A brush roller, 400 mm long with a 12 mm hexagon bore, is driven by this part at 750 rpm with 1.2 N m, and 3 N m when it jams. Measured from the roller's middle, a bearing of 8 × 22 × 7 mm begins 205 mm out at each end; beyond the driven one sits a 40-tooth pulley of 3 mm pitch with an 8 mm bore, its belt's middle at 224 mm and its M4 set screw at 237 mm. At the other end the bearing comes off by hand with its plate so that the roller can be slid off, yet its inner ring must turn with the shaft; water and grit get everywhere, and 8,000 are needed a year.

Hexagon bar, 12 mm across flats, already has the shape that drives the roller, so only the ends are turned. Stainless 303 resists the water and cuts freely.

The driven end is an 8 mm journal. A jam pulls the belt with 3/0.0191 = 157 N. Taken double for belt tension and acting 15.5 mm outside the bearing's middle, that gives 314 × 15.5/50 = 97 MPa in bending, which the steel bears. A milled flat, 0.5 mm deep, gives the set screw a seat and keeps its burr out of the pulley's bore.

The free end is turned to 7.96 mm, so the bearing slides off by hand. A groove there holds an O-ring that grips the inner ring and makes it turn. Shoulders of 11 mm meet only the inner rings, and the one at the free end stops 0.6 mm short, which leaves the shaft a little end play.

CAD program (CadQuery, mm):

```python
"""Roller shaft. Hexagon bar with a journal at each end; z runs along it from the roller's middle, and the driven end lies at -z. The free end's bearing slides off by hand with its plate; an O-ring makes its inner ring turn."""

import math
import cadquery as cq

PLATE_3 = 3
HEX = 12
JOURNAL = 8
HOOD_X = 202
END_X = HOOD_X + PLATE_3
BELT_W = 15
BELT_X = 224
GRUB_Z = BELT_W / 2 + 5.5
END_PLAY = 0.6
FLAT = 0.5

SHAFT_ENDS, FLAT_L, SHOULDER_D, HEX_TURNED, IDLER_JOURNAL = (-BELT_X - GRUB_Z - 4, END_X + 7.5), 8, 11, 14, 7.96
GROOVE_D, GROOVE_W, GROOVE_AT = 5.5, 2, END_X + 3.5

r, idler, step, corner = JOURNAL / 2, IDLER_JOURNAL / 2, SHOULDER_D / 2, HEX_TURNED / 2
low, high = SHAFT_ENDS
driven_end = [(0, low), (r - 0.5, low), (r, low + 0.5), (r, -END_X), (step, -END_X), (step, -HOOD_X), (corner, 1.5 - HOOD_X)]
idler_end = [(corner, HOOD_X - 1.5), (step, HOOD_X), (step, END_X - END_PLAY), (idler, END_X - END_PLAY), (idler, high - 0.5), (idler - 0.5, high), (0, high)]

turned = cq.Workplane("XZ").polyline(driven_end + idler_end).close().revolve(360, (0, 0, 0), (0, 1, 0))
groove = cq.Workplane("XY", origin=(0, 0, GROOVE_AT - GROOVE_W / 2)).circle(r).circle(GROOVE_D / 2).extrude(GROOVE_W)
flat = cq.Workplane("XY", origin=(0, r - FLAT / 2, low)).rect(JOURNAL, FLAT).extrude(FLAT_L)

shaft = (
    cq.Workplane("XY", origin=(0, 0, low))
    .polygon(6, 2 * HEX / math.sqrt(3))
    .extrude(high - low)
    .intersect(turned)
    .cut(groove)
    .cut(flat)
)

result = shaft
```
